- Job: hold a toy robot's lithium pouch cell, keep solder pins off it, press the speaker home and back the main board.
- Datum: rear face of the speaker magnet, on the middle line, level with the cell's foot. Depths run backward.
- Cell: 25 wide, 8 thick, 42 high. The top 4.5 is a protection board, 23.5 x 3.6, with leads. A foam pad, 20 x 24 x 2, is stuck on its front and should be lightly squeezed.
- The cell stands on two ribs, 9.2 to 10.4 from the middle, with tops 0.25 below its foot.
- In front of the cell, below the speaker, the toy's belly has a grille with three open slots, 15.5 x 1.0, at heights 0.4, 2.6 and 4.8. A wire poked through them mustn't reach the pouch.
- Screw seats at depth 9.8: 16.4 to each side at height 29.2, and 17.5 at height 14.2; 2 mm screws from behind.
- The main board's front face is at depth 15.9, on the upper two screws. Plugs are pushed into it at heights 4 to 5, 14 and 42.
- Indoor toy; 100,000 a year.

A pouch cell mustn't be pierced or pinched, so it gets a closed sleeve, open only below, and a slot of 24.1 x 4.2 in the roof for its protection board. Moulded ABS insulates and takes lugs, bosses and ribs in one shot.

The sleeve's front lies on the magnet, and its back is at depth 12. The pocket is 25.4 wide and 9.4 deep at the top, and widens downward by 0.52 degrees so that a slide can leave it. The front and back walls thin from 1.3 to about 1.0 on the way. At its middle the foam is squeezed by 0.3. The lower edge steps up over the two ribs. Between them the front wall hangs 0.5 below the cell's foot, and the lowest slot ends 0.1 below it: a wire pushed straight in meets the wall, and one that slants down under the wall passes below the pouch.

Four lugs, 2.2 thick, reach the screw seats. Two bosses, 3.9 high, carry the board, and three ribs of the same height back it. Two of these lie at heights 2.2 and 7.6, on both sides of the lowest plugs, and one at 38, near the upper ones.

CAD program (CadQuery, mm):

```python
"""Cell holder. x runs across, y backward and z up; the brief's datum lies at x = 0, y = -21, z = 21.8."""

from math import radians, tan
import cadquery as cq

BOSS_DRAFT = 0.6
CLEAR_D = 2.3
BOSS_D = 4.0
HIP_SCREWS, HIP_FIN_Y = [(17.5, 27.6), (17.5, 36)], (-13.6, -11.2)
SPEAKER_Y = -26.0
CELL_SIZE, CELL_GUARD, CELL_Z, PAD_SIZE = (25, 8, 42), (23.5, 3.6, 4.5), 42.8, (20, 2, 24)  # the guard is the cell's protection board
HOLDER_W, HOLDER_WALL, HOLDER_LUG_R, PAD_SQUEEZE = 28.2, 1.3, 2.4, 0.6  # sleeve round the cell
BOARD_RESTS = [(24, 24), (24, 29.4), (5, 59.8)]  # ribs on the sleeve that back the main board: length, height
MAIN_BOARD_Y = -5.1
MAIN_SCREW = (16.4, 51)
SPEAKER_H = 5  # depth over all

HOLDER_FRONT = SPEAKER_Y + SPEAKER_H
CELL_Y = HOLDER_FRONT + HOLDER_WALL + PAD_SIZE[1] - PAD_SQUEEZE
HOLDER_BACK = CELL_Y + CELL_SIZE[1] + HOLDER_WALL
HOLDER_LUG_Y = HIP_FIN_Y[1]
CELL_FOOT, CELL_SHOULDER = CELL_Z - CELL_SIZE[2] / 2, CELL_Z + CELL_SIZE[2] / 2 - CELL_GUARD[2]


def rod(at, d, a, b, draft):
    """A round boss or hole along y, d across at a; it widens toward b by the draft."""
    length = abs(b - a)
    direction = cq.Vector(0, 1 if b > a else -1, 0)
    return cq.Workplane(
        obj=cq.Solid.makeCone(d / 2, d / 2 + length * tan(radians(draft)), length, cq.Vector(at[0], a, at[1]), direction)
    )


def cell_pocket():
    """Open below; the cell's protection board and leads stand out through the slot at the top."""
    top = CELL_SHOULDER + 0.2
    grow = top * tan(radians(0.52))
    width, depth = CELL_SIZE[0] + 0.4, HOLDER_BACK - HOLDER_FRONT - 2 * HOLDER_WALL
    mouth = cq.Sketch().rect(width + 2 * grow, depth + 2 * grow).vertices().fillet(1 + grow)
    pocket = (
        cq.Workplane("XY", origin=(0, (HOLDER_FRONT + HOLDER_BACK) / 2, 0))
        .placeSketch(mouth)
        .extrude(top, taper=0.52)
    )
    slot = (
        cq.Workplane("XY", origin=(0, CELL_Y + CELL_SIZE[1] / 2, top))
        .rect(CELL_GUARD[0] + 0.6, CELL_GUARD[1] + 0.6)
        .extrude(2)
        .edges("|Z")
        .fillet(0.5)
    )
    return pocket.union(slot)


def make_sleeve():
    """The drafted body round the cell, with a low foot under it."""
    half, top = HOLDER_W / 2, CELL_SHOULDER + 0.2 + HOLDER_WALL
    depth = HOLDER_BACK - HOLDER_FRONT
    back = cq.Workplane("XZ", origin=(0, HOLDER_BACK, 0))
    profile = (
        cq.Sketch()
        .polygon([
            (11.5, CELL_FOOT),
            (half, CELL_FOOT + 0.8),
            (half, top),
            (-half, top),
            (-half, CELL_FOOT + 0.8),
            (-11.5, CELL_FOOT),
            (11.5, CELL_FOOT),
        ])
        .vertices(">Y")
        .fillet(0.5)
    )
    body = back.placeSketch(profile).extrude(depth, taper=0.55)
    # the foot's slanted ends run on into the body
    foot = (
        cq.Workplane("XZ", origin=(0, HOLDER_BACK, 0))
        .polyline([(-8.4, CELL_FOOT - 0.6), (8.4, CELL_FOOT - 0.6), (9.4, CELL_FOOT + 0.6), (-9.4, CELL_FOOT + 0.6)])
        .close()
        .extrude(depth, taper=0.55)
    )
    return body.union(foot)


def make_lug(x, z):
    """A screw lug on the +x side of the sleeve."""
    root, tip = HOLDER_W / 2 - 1, x + HOLDER_LUG_R
    return (
        cq.Workplane("XZ", origin=(0, HOLDER_BACK, 0))
        .polyline([(root, z - 3.6), (tip, z - 2.2), (tip, z + 2.2), (root, z + 3.6)])
        .close()
        .extrude(HOLDER_BACK - HOLDER_LUG_Y)
        .edges("|Y")
        .edges(">X")
        .fillet(2)
    )


def make_cell_holder():
    """It shields the pouch from the grille and from the main board's pins, clamps the speaker and backs the board."""
    holder = make_sleeve()

    main_lug = make_lug(*MAIN_SCREW).union(rod(MAIN_SCREW, BOSS_D + 0.2, MAIN_BOARD_Y, HOLDER_BACK, BOSS_DRAFT))
    hip_lug = make_lug(*HIP_SCREWS[1])
    for lug, screw in ((main_lug, MAIN_SCREW), (hip_lug, HIP_SCREWS[1])):
        lug = lug.cut(rod(screw, CLEAR_D, HOLDER_LUG_Y, MAIN_BOARD_Y, BOSS_DRAFT))
        holder = holder.union(lug).union(lug.mirror("YZ"))

    rest_h = MAIN_BOARD_Y - HOLDER_BACK
    grow = rest_h * tan(radians(BOSS_DRAFT))
    for length, z in BOARD_RESTS:
        rest = (
            cq.Workplane("XZ", origin=(0, MAIN_BOARD_Y, z))
            .rect(length, 1)
            .workplane(offset=rest_h)
            .rect(length + 2 * grow, 1 + 2 * grow)
            .loft(ruled=True)
        )
        holder = holder.union(rest)

    return holder.cut(cell_pocket())


result = make_cell_holder()
```
